A breaker's control plugs slide on two rods, and this piece holds the rods' guide tubes under the truck's deck.

Datum: midway between the tubes, at their height; x to the right, z up, in mm.
- Guide tubes: 25 in diameter, at x -112 and 112, running front to rear, to be welded in.
- Cross member: upright plate whose front face you mount on. Its lower edge is at z 60; 11 mm bolt holes at x -141 and 91, z 78.
- Deck: underside at z 103.
- Between the tubes, an arm with the plugs' harness slides through, within x 10 to 46 and z -45 to 48. The harness is fitted from below.
- A guard plate that closes the way from below is screwed to the rear with M6 at x -80 and 80, z 44.
- A harness tray's tail, with its own M6 nut, meets the front at x -124, z 45.

Mating the plugs takes 200 N along the tubes. At both ends of its stroke the slide stops against the tubes' ends. 150 a year.

The tubes hang 78 mm below the bolts. The rods slide in them, so a push of 200 N reaches the piece only at the ends of the stroke, where the slide stops against the tubes. There it tries to swing the piece: 200 N x 78 mm = 15.6 N m. I fold it from 5 mm S235 as a shallow channel, 308 mm wide and 120 mm high. Its side flanges run 60 mm forward and stiffen the web, so that both tubes stay parallel.

A window, 130 mm wide, is open at the bottom and ends at z 56. It clears the harness arm by 8 mm above, and the harness goes in from below without being threaded. The guard plate's screws find clinch nuts in the web, because their fronts are hard to reach later.

The tubes pass through 25.2 mm holes and are welded there. The top edge stays 7 mm under the deck. The sheet is laser cut, folded and drilled. It is zinc plated only after the tubes are welded in, because welding on zinc gives off harmful fumes and burns the coating away.

The part in FreeCAD (millimetres):

```python
"""Plug hanger, drawn in the truck's coordinates: the brief's datum lies at x -260, z 102.
y runs to the rear; the face that meets the cross member is y 517."""

import FreeCAD as App
import Part
from FreeCAD import Vector


def about(middle, width):
    return (middle - width / 2, middle + width / 2)


CLEAR = {3: 3.4, 4: 4.5, 5: 5.5, 6: 6.6, 8: 9, 10: 11, 12: 13.5, 16: 17.5}
CLINCH = {3: (4.2, 6.3, 1.5), 4: (5.4, 7.9, 2), 5: (6.4, 8.7, 2), 6: (8.7, 11, 4)}  # self-clinching nuts by thread: hole, outside, height
SLIP = 0.2
BASE_T = 5
CROSS_Y = (517, 523)
CROSS_BOLT_Z = 180
PLUG = (-260, 102)
PLUG_ROD_PITCH = 224
PLUG_RODS = [(x, PLUG[1]) for x in about(PLUG[0], PLUG_ROD_PITCH)]
HANGER_BOLT_X = (-169, -401)
GUIDE_TUBE_D = 25
HARNESS_WINDOW, CRADLE_SCREWS = about(PLUG[0], 130), [(x, 146) for x in about(PLUG[0], 160)]
TRAY_SCREW = (-384, 147)


def holes(span, d, *centres):
    """Cutters along Y over span, at centres (x, z)."""
    return [Part.makeCylinder(d / 2, span[1] - span[0], Vector(x, span[0], z), Vector(0, 1, 0)) for x, z in centres]


def round_bends(block, y, radius):
    """Round the upright edges of a block that lie at y."""
    edges = [e for e in block.Edges if e.BoundBox.ZLength > 1 and abs(e.CenterOfMass.y - y) < 0.01]
    return block.makeFillet(radius, edges)


left, right, web = -424, -116, CROSS_Y[0]
bottom, top = 78, 198
span = (web - BASE_T, web)

# Bent sheet; the inside radius is one thickness
outside = Part.makeBox(right - left, 60, top - bottom, Vector(left, web - 60, bottom))
outside = round_bends(outside, web, 2 * BASE_T)
inside = Part.makeBox(right - left - 2 * BASE_T, 60 - BASE_T, top - bottom, Vector(left + BASE_T, web - 60, bottom))
inside = round_bends(inside, span[0], BASE_T)
piece = outside.cut(inside)

window = Part.makeBox(HARNESS_WINDOW[1] - HARNESS_WINDOW[0], BASE_T, 158 - 60, Vector(HARNESS_WINDOW[0], span[0], 60))
window = window.makeFillet(6, [e for e in window.Edges if e.BoundBox.YLength > 1])

cutters = [window]
cutters += holes(span, CLINCH[6][0], *CRADLE_SCREWS)
cutters += holes(span, CLEAR[6], TRAY_SCREW)
cutters += holes(span, GUIDE_TUBE_D + SLIP, *PLUG_RODS)
cutters += holes(span, CLEAR[10], *[(x, CROSS_BOLT_Z) for x in HANGER_BOLT_X])

result = piece.cut(cutters).removeSplitter()
Part.show(result)
```
